- This is the floor of a surge protector's base: it sits on a 35 x 7.5 x 1 mm DIN rail and carries the terminals.
- Datum: rail's middle; x along the part and across the rail, y along the rail, heights from the rail's face, in mm.
- Rail: one lip is held by this part, the other by a sprung steel slider. The slider's lips, 6 long and 7.6 apart, need 4.2 of travel.
- Two live bars: feet 11 wide at y -6.8, undersides at 1.6, ends 5.6 apart across the middle. They rise at x ±24.8 to tongues with undersides at 14.2.
- Four clamp cages at x ±34.5, y ±8.9 rest at 3.5. Their aprons, 5.8 x 2, hang to -1.1 from x ±38.5. Wires enter from both ends through openings 9 wide, from 5.5 up.
- Signalling board, x -37.2 to 13, underside at 1.2: 13.6 wide, y 0.8 to 14.4, as far as x -27, then narrowing to y 0.8 to 11.2 from x -24 on. Its connector enters at the -x end. The solder joints of its switch reach down to 0 at x -7.1 to 3.1, y 6.5.
- Sensing pin at (-6.4, 13.8): its 1.6 stem reaches -0.3. It presses the switch, which bottoms if the pin sinks more than 0.2 further.
- A cover with 1.2 mm walls, 33.2 apart inside at the bottom and 33 at its windows, comes down over the sides. It has ten side windows, 2.6 high, and must stay on.
- A driver pushes each bar down with 100 N.
- 30,000 a year, indoors, -40 to 80 °C.

Bars, cages and sensing pin are lowered into this part, so it is an open tray with its seats facing up. PBT-GF30 V0 insulates, keeps its size in damp air and moulds the thin ribs in one shot. Slides form the side barbs, the rail hook, the slider's windows, the board's tunnel, the connector's mouth and the notch in the +x end.

- **Rail:** a fixed hook reaches about 2 mm under one lip. Windows 10.2 mm long give the slider's 6 mm lips their 4.2 mm of travel and stop them at both ends.
- **Belly:** the floor dips 2.6 mm into the rail's trough, because the sensing pin's stem goes below the rail's face and the switch's solder joints reach down to it.
- **Insulation:** a 1.2 mm wall stands in the 5.6 mm between the bars. One end of the signalling board lies in a roofed tunnel under a terminal, and the aprons sink into closed pockets.
- **Driver's push:** a post under each bar takes it on about 1.35 x 4.05 mm. The terminals lie about 5 mm further out than the post and up to 9 mm to its side, so the bar tips over it, and the cover holds the bar's other side down from about as far away. At worst the post therefore sees about 200 N: 200 / 5.5 = 36 MPa, where PBT-GF30 bears roughly 70 MPa at 80 °C.
- **Cover:** ten barbs, 0.5 mm proud, hold it. A tipping bar lifts it at one corner with up to 100 N. Even if the two barbs there, 3.1 and 1.3 mm long with a bite of 0.4 mm, take it all, they bear 100 / (4.4 x 0.4) = 57 MPa, still below the 70 MPa.

The part in CadQuery (millimetres):

```python
"""Bottom insert. x runs across the rail and y along it; z counts from the rail's underside, 7.5 below the brief's datum."""

import math
import cadquery as cq

SIDES = (-1, 1)
DRAFT = 0.5
WALL = 1.2
RAIL_H = 7.5
RECESS_X, HOOK_X, FOOT_Z, BELLY_Z = 17.75, 15.5, 2, 4.9
CATCH_Z = 6.9
HOOK = [(-HOOK_X, FOOT_Z), (-HOOK_X, 5.4), (-16.4, 6.1), (-RECESS_X, 6.6), (-RECESS_X, RAIL_H)]
MODULE = 17.8
END_X = 45
POCKET_Z = 22.3
SEAM_Z = 15.5
ROOM_X = 42.8
INSERT_Y = 16.4
TRAY_Y, FLOOR_Z, CEILING_Z = 15.4, RAIL_H + WALL, POCKET_Z - WALL
BASE_SNAPS = [(0, 4.5, 11.8), *[(s * 25.4, 3.5, 11.8) for s in SIDES], *[(s * 42.1, 1.7, 10.9) for s in SIDES]]  # x, width, sill
SNAP_H, BARB_Y, BARB_PLAY = 2.6, 16.9, 0.15
TERMINAL_X = 34.5
TERMINALS = [(sx * TERMINAL_X, sy * MODULE / 2) for sx in SIDES for sy in SIDES]
WIRE_Z = 13
OPENING = 8.7
CAGE_T = 2
CAGE_W = 9
CAGE_L = 9
CAGE_R = 1
CAGE_GUIDE = CAGE_W / 2 + CAGE_T + 0.05
APRON_W, APRON_Z, APRON_ROOT = 5.8, 6.4, 3  # shuts the entry under the rising cage
APRON_X = TERMINAL_X + APRON_ROOT + CAGE_R
SINK_X = (APRON_X - 1.1, APRON_X + CAGE_T + 1.1)  # outside of the closed pocket that it sinks into
BAR_T = 2.8
WEB_X = 24.8
BRIDGE_Z = 14.4
BAR_PLAY = 0.15
BAR_Z, BAR_TOP = FLOOR_Z + 0.4, WIRE_Z + OPENING + BAR_T
BRIDGE_X = TERMINAL_X - CAGE_L / 2 - 0.45
SADDLE_T = 1.8
BLADE_Y = -6.8
BLADE_W = 11
SOCKET_T = 1
RIVET_GRIP = BAR_T + 2 * SOCKET_T
SLIDER_T = 1
SLIDER_Y = 7.2
SLIDER_TRAVEL = 3
LIP_X = (27, 33)
LIP_Y = 3.8
LIP_Z = 3.9
LEDGE_Y = 4.9
OVERRUN = 1.2
TAB_X = 21.2
SPRING_END_X = 36
PIVOT_X = -6.4
PIN_Y = 13.8
PIN_SPRING_Z = (11.2, 16.2)
PIN_STEM, PIN_CUP = 9, 2.3
REMOTE_Y = 7.6
MOUTH_X = -SINK_X[1]
MOUTH_Z = 11.05
TUNNEL_Z = (3.8, 10.15)
SLIDER_SPRING = (0.6, 4.5, SPRING_END_X - TAB_X)
PIN_SPRING = (0.25, 2.6, PIN_SPRING_Z[1] - PIN_SPRING_Z[0])


def block(x, y, z, along=2, taper=DRAFT):
    """A box between limits, drafted from the first limit to the second on the axis `along`."""
    spans = (x, y, z)
    start, end = spans[along]
    origin = [start if k == along else sum(span) / 2 for k, span in enumerate(spans)]
    u, v = spans[(along + 1) % 3], spans[(along + 2) % 3]
    axes = [cq.Vector(1, 0, 0), cq.Vector(0, 1, 0), cq.Vector(0, 0, 1)]
    plane = cq.Plane(tuple(origin), axes[(along + 1) % 3], axes[along] * (end - start))
    return cq.Workplane(plane).rect(abs(u[1] - u[0]), abs(v[1] - v[0])).extrude(abs(end - start), taper=taper)


def box(x, y, z):
    return block(x, y, z, taper=0)


def peg(start, way, d, length):
    return cq.Workplane(cq.Plane(start, (1, 0, 0), way)).circle(d / 2).extrude(length, taper=DRAFT)


def around(middle, size):
    return middle - size / 2, middle + size / 2


def both(half):
    return -half, half


def mirrored(points):
    return [(-x, z) for x, z in reversed(points)]


def prism_y(points, y):
    """An outline in x and z, between two values of y."""
    return cq.Workplane("XZ", origin=(0, y[0], 0)).polyline(points).close().extrude(y[0] - y[1])


def prism_x(points, x):
    """An outline in y and z, between two values of x."""
    return cq.Workplane("YZ", origin=(x[0], 0, 0)).polyline(points).close().extrude(x[1] - x[0])


def wire_entry():
    """A funnel, partly in the shell and partly in the insert."""
    throat = (CAGE_W / 2, WIRE_Z, WIRE_Z + OPENING, 1.9)  # its straight length keeps a finger off the tongue
    sections = []
    for x, half, low, high, corner in ((ROOM_X - 0.2, *throat), (ROOM_X + 0.6, *throat), (END_X + 0.05, 5.85, 12.4, 24.3, 0.5)):
        edge = [(half - corner, low), (half, low + corner), (half, high)]
        sections.append(cq.Wire.makePolygon([cq.Vector(x, y, z) for y, z in edge + mirrored(edge)], close=True))
    return cq.Workplane(obj=cq.Solid.makeLoft(sections, True))


top, track = SEAM_Z - 0.2, SLIDER_Y - SLIDER_T - 0.15
wall_x, rest, sink_z = RECESS_X + WALL, WIRE_Z - CAGE_T, APRON_Z - 1.1
spine, tunnel_end = (-1.1, 0.3), CAGE_L / 2 - TERMINAL_X

heel = [(34.2, FOOT_Z), (42, 3), (END_X, 8.2)]
side = [(RECESS_X, RAIL_H), (RECESS_X + 0.06, FOOT_Z), *heel, (END_X, top), (-END_X, top), *mirrored(heel), *HOOK]
body = (
    prism_y(side, both(INSERT_Y))
    .edges("|Y").filter(lambda e: abs(e.Center().x) > 40 and e.Center().z < 10).fillet(2)
    .edges("|Y").filter(lambda e: abs(e.Center().x) < 30 and e.Center().z < 3).fillet(0.5)
)
belly = (  # the belly that dips into the rail
    cq.Workplane("XZ", origin=(0, INSERT_Y, 0))
    .center(0, 24.5)
    .circle(20.5)
    .extrude(2 * INSERT_Y)
    .intersect(box(both(RECESS_X), both(INSERT_Y + 1), (BELLY_Z, FLOOR_Z)))
)
body = body.union(belly)

# Tray with seats for bars and cages
body = (
    body.cut(block(both(ROOM_X), both(TRAY_Y + 0.05), (top, FLOOR_Z)))
    .cut(prism_y([(-11.1, FLOOR_Z), (-5.8, 6.1), (5.8, 6.1), (11.1, FLOOR_Z)], both(TRAY_Y - 0.1)))
    .union(block(both(WEB_X - BAR_T / 2 - 0.15), spine, (RAIL_H, CEILING_Z)))
    .union(prism_y([(-8.8, RAIL_H), (-5.8, 6), (5.8, 6), (8.8, RAIL_H)], spine))
)
for s in SIDES:
    body = body.union(block((s * 22, s * (ROOM_X + 0.5)), spine, (RAIL_H, BRIDGE_Z - BAR_PLAY)))
    body = body.union(
        block((s * (BRIDGE_X - SADDLE_T), s * (BRIDGE_X - 0.2)), (-4, spine[1]), (RAIL_H, BAR_TOP - BAR_T - 0.1))
    )  # takes the driver's push
    body = body.union(box((s * 12, s * 22), around(BLADE_Y, BLADE_W + 1), (FLOOR_Z, BAR_Z)))
    for x in around(s * 17, 7):  # keep foot and socket in line
        body = body.union(
            block(around(x, 1.5), (-TRAY_Y - 0.5, BLADE_Y - BLADE_W / 2 - 0.2), (FLOOR_Z, BAR_Z + RIVET_GRIP))
        )
    body = body.union(block(around(s * TERMINAL_X, 4), spine, (RAIL_H, BAR_TOP + 3)))
    for x in around(s * TERMINAL_X, 4):  # inner cage guides
        body = body.union(block(around(x, 1.4), both(MODULE / 2 - CAGE_GUIDE - 0.1), (FLOOR_Z, BAR_TOP + 3)))
body = body.union(block(around(0, WALL), (-TRAY_Y - 0.5, 0), (BELLY_Z + 1, CEILING_Z - 0.1)))  # parts line from neutral
for x, y in TERMINALS:
    body = body.union(box((math.copysign(31, x), math.copysign(APRON_X, x)), around(y, WALL), (FLOOR_Z, rest)))

# Tunnel for the remote board, whose side the shell covers, and the sensing pin's guide with a cup for its spring
body = (
    body.union(box((-ROOM_X - 0.5, tunnel_end + 0.2), (0, INSERT_Y), (FLOOR_Z, rest)))
    .union(box((-ROOM_X - 0.5, MOUTH_X + 0.8), (0, INSERT_Y), (rest, MOUTH_Z + 1)))
    .cut(block((tunnel_end - 0.1, -wall_x), (spine[1], TRAY_Y - 0.1), (rest, TUNNEL_Z[0])))
    .cut(block((-SINK_X[0], tunnel_end + 0.5), (INSERT_Y, spine[1]), TUNNEL_Z, along=1))
    .cut(block((MOUTH_X, 0.3 - SINK_X[0]), (spine[1], TRAY_Y - 0.2), (TUNNEL_Z[0] + 0.15, TUNNEL_Z[1] - 0.15), along=0))
    .cut(block((-END_X, MOUTH_X), around(REMOTE_Y, 15.6), (0, MOUTH_Z), along=0))
    .union(block(around(PIVOT_X, 4.8), (PIN_Y - 2.4, INSERT_Y - 0.2), (6.1, PIN_SPRING_Z[0] + PIN_CUP)))
    .cut(peg((PIVOT_X, PIN_Y, PIN_SPRING_Z[0] + PIN_CUP), (0, 0, -1), PIN_SPRING[1] + 0.3, PIN_CUP))
    .cut(peg((PIVOT_X, PIN_Y, PIN_SPRING_Z[0]), (0, 0, -1), 1.9, PIN_STEM - PIN_SPRING[2] + 0.2))  # its floor spares the switch
)

# Underside: the hook's throat, drafted toward both sides, and the slider's track
play = 0.16
reach = play / math.tan(math.radians(DRAFT))  # length over which the draft takes up the play
hook = (
    cq.Workplane("XZ", origin=(0, reach - INSERT_Y, 0))
    .polyline([(-HOOK_X, 0), *HOOK[1:3], (-20.45, 7.6), (-20.45, 0)])
    .close()
    .extrude(reach + 1, taper=DRAFT)
)
throat = block(
    (-RECESS_X - play, -14.5 + play), (-INSERT_Y, 0), (FOOT_Z - play, RAIL_H + play), along=1
).cut(hook)
body = body.cut(throat).cut(throat.mirror("XZ"))
body = body.cut(block((-41, -wall_x), (-TRAY_Y + 0.1, spine[0]), (FOOT_Z, RAIL_H)))
body = body.union(box((30, 41), both(track + 1), (FOOT_Z, 4)))
for s in SIDES:
    body = (
        body.cut(block((wall_x, 41.2), (s * track, s * 20), (FOOT_Z, RAIL_H)))
        .cut(block((15, wall_x + 1), (s * track, s * (SLIDER_Y + 0.4)), (FOOT_Z, CATCH_Z + 0.3)))
        .cut(block((SINK_X[0], END_X + 1), (s * track, s * (SLIDER_Y + 0.4)), (FOOT_Z, sink_z)))
        # the lip swings in here
        .cut(box((LIP_X[0] - OVERRUN, LIP_X[1] + SLIDER_TRAVEL), (s * (LIP_Y - 0.3), s * SLIDER_Y), (LIP_Z - 0.05, RAIL_H)))
        # takes the horn that it is folded over
        .cut(box((LIP_X[0] - OVERRUN, END_X), (s * LEDGE_Y, s * SLIDER_Y), (FOOT_Z, LIP_Z + 0.1)))
    )
body = body.cut(block((wall_x, SPRING_END_X + 0.03), both(SLIDER_SPRING[1] / 2 + 0.25), (FOOT_Z, RAIL_H - 0.3)))
body = body.cut(block((SPRING_END_X + 1.5, 41), both(3), (FOOT_Z, RAIL_H - 0.3)))
for x, y in TERMINALS:  # closed pockets for the aprons
    s, inner, outer = x / TERMINAL_X, APRON_X - 0.25, APRON_X + CAGE_T + 0.25
    body = (
        body.union(box((s * SINK_X[0], s * SINK_X[1]), around(y, APRON_W + 2.4), (sink_z, rest if x < 0 < y else FLOOR_Z)))
        .cut(block((s * inner, s * outer), around(y, APRON_W + 0.7), (WIRE_Z, APRON_Z - 0.2)))
        .cut(prism_y([(s * (inner - 0.6), rest), (s * APRON_X, rest), (s * APRON_X, rest - 0.85)], around(y, APRON_W + 0.6)))
    )
funnel = wire_entry()
for x, y in TERMINALS:
    body = body.cut(funnel.rotate((0, 0, 0), (0, 0, 1), 0 if x > 0 else 180).translate((0, y, 0)))
body = body.cut(box((END_X - 1.2, END_X), (-2.4, 0), (9.8, 13.5)))
for s in SIDES:
    for x, width, sill in BASE_SNAPS:
        barb = [(INSERT_Y, BARB_PLAY), (BARB_Y, BARB_PLAY), (BARB_Y, 0.8), (INSERT_Y, SNAP_H - BARB_PLAY)]
        body = body.union(prism_x([(s * y, sill + z) for y, z in barb], around(x, width - 0.4)))

result = body
```
